- A slider in a robotic hand's palm that joins two pulling strings to as many as three finger tendons.
- It runs 18 mm in a straight nylon channel, 10.5 mm wide and 3.9 mm high.
- Datum: the channel's centre line. The strings arrive on it from one end; the tendons leave at the other end, on it and 3 mm to each side. Every second slider pulls only two tendons, which leave 1.5 mm to each side. All lines are 0.35 mm braided polyethylene, tied by hand through a window in the channel.
- Pull: 101 N. If one finger is blocked, a single tendon may take all of it, also an outer one.
- Its end faces meet the stops at both ends of the travel. These stops stand 25 mm apart.
- Dry, no grease near the lines.
- Quantity: 20 a year.

Stops 25 mm apart and a travel of 18 mm leave 7 mm for the slider's length. At 10 x 3.4 mm it has 0.25 mm of play on every side of the channel. I print it in PA12, lying flat, so that the pull runs along the layers.

It slides on two runners, 1 mm wide. The web between them is 2.4 mm thick, set back 0.5 mm on both faces, which gives the tied lines some room. Three eyes, 3 mm apart in the middle of the slider's length, take the tendons, and the strings share the middle one. Where there are only two tendons, they share it too: four lines, together 0.85 mm across, then pass its 1.2 mm. Between an eye and the web's end (7 - 2 x 1.2 - 1.2) / 2 = 1.7 mm remain, so 101 N gives 101 / (2 x 1.7 x 2.4) = 12 MPa in shear.

An outer tendon that takes the whole pull cocks the slider with 101 x 3 = 303 N mm. The channel's walls then hold it with about 303 / 4.6 = 66 N at each end, since the corners' chamfers take 1.2 mm off each end of the lever, and the friction there costs some pull.

The lines run from their eyes round the web's ends. If these met the stops, a 0.35 mm line would be nipped there, and a knot, about 1 mm thick, would have no room. On the web's faces it has only 0.75 mm. So both ends of the web are set back 1.2 mm between the runners, and only the runners meet the stops.

The runners' ends therefore stand free. With chamfers only 0.4 mm long, the walls would hold a cocked slider 0.8 mm in front of the web, with 303 / 6.2 = 49 N, and would bend these ends with 49 x 0.8 / (3.4 x 1 x 1 / 6) = 69 MPa, where PA12 breaks at about 48 MPa. So the corners' chamfers, 0.4 mm deep, are drawn out to 1.2 mm along the runners, and the walls bear beside the web. The price is a third more friction there. Each runner's end keeps 0.6 x 3.4 mm, on which the full pull against a stop presses with 101 / (2 x 0.6 x 3.4) = 25 MPa.

CAD program (FreeCAD, mm):

```python
"""Link. A web between two longer runners, with three eyes for tendons; the strings share the middle one.
X runs along the channel's centre line toward the strings, Y is the channel's height and Z its width."""

import FreeCAD as App
import Part
from FreeCAD import Vector

STRING_HOLE = 1.1
GROOVE_DEEP = 0.5
LINK_LONG = 7
LINK_WIDE = 10
LINK_THICK = 3.4
WEB_BACK = 1.2  # only the runners meet the stops: lines and knots have room at the web's ends
EYE_PITCH = 3


def pad(x, y, z):
    """A rectangular pad or pocket between two values on each axis."""
    low, size = [min(v) for v in (x, y, z)], [abs(v[1] - v[0]) for v in (x, y, z)]
    return Part.makeBox(*size, Vector(*low))


def bore(a, b, d):
    """A hole from a to b."""
    way = Vector(*b) - Vector(*a)
    return Part.makeCylinder(d / 2, way.Length, Vector(*a), way)


long, wide = LINK_LONG / 2, LINK_WIDE / 2
# the corners' chamfers are as long as the runners' free ends, so that the channel's walls bear beside the web
outline = [(long, 0.4 - wide), (long, wide - 0.4), (long - WEB_BACK, wide), (WEB_BACK - long, wide),
           (-long, wide - 0.4), (-long, 0.4 - wide), (WEB_BACK - long, -wide), (long - WEB_BACK, -wide)]
points = [Vector(x, -LINK_THICK / 2, z) for x, z in outline]
link = Part.Face(Part.makePolygon(points + points[:1])).extrude(Vector(0, LINK_THICK, 0))

for side in (1, -1):
    link = link.cut(pad((-LINK_LONG, LINK_LONG), (side * (LINK_THICK / 2 - GROOVE_DEEP), side * LINK_THICK), (1 - LINK_WIDE / 2, LINK_WIDE / 2 - 1)))
    link = link.cut(pad((side * (LINK_LONG / 2 - WEB_BACK), side * LINK_LONG), (-LINK_THICK, LINK_THICK), (1 - LINK_WIDE / 2, LINK_WIDE / 2 - 1)))
for z in (-EYE_PITCH, 0, EYE_PITCH):
    link = link.cut(bore((0, -LINK_THICK, z), (0, LINK_THICK, z), STRING_HOLE + 0.1))

result = link.removeSplitter()
Part.show(result)
```
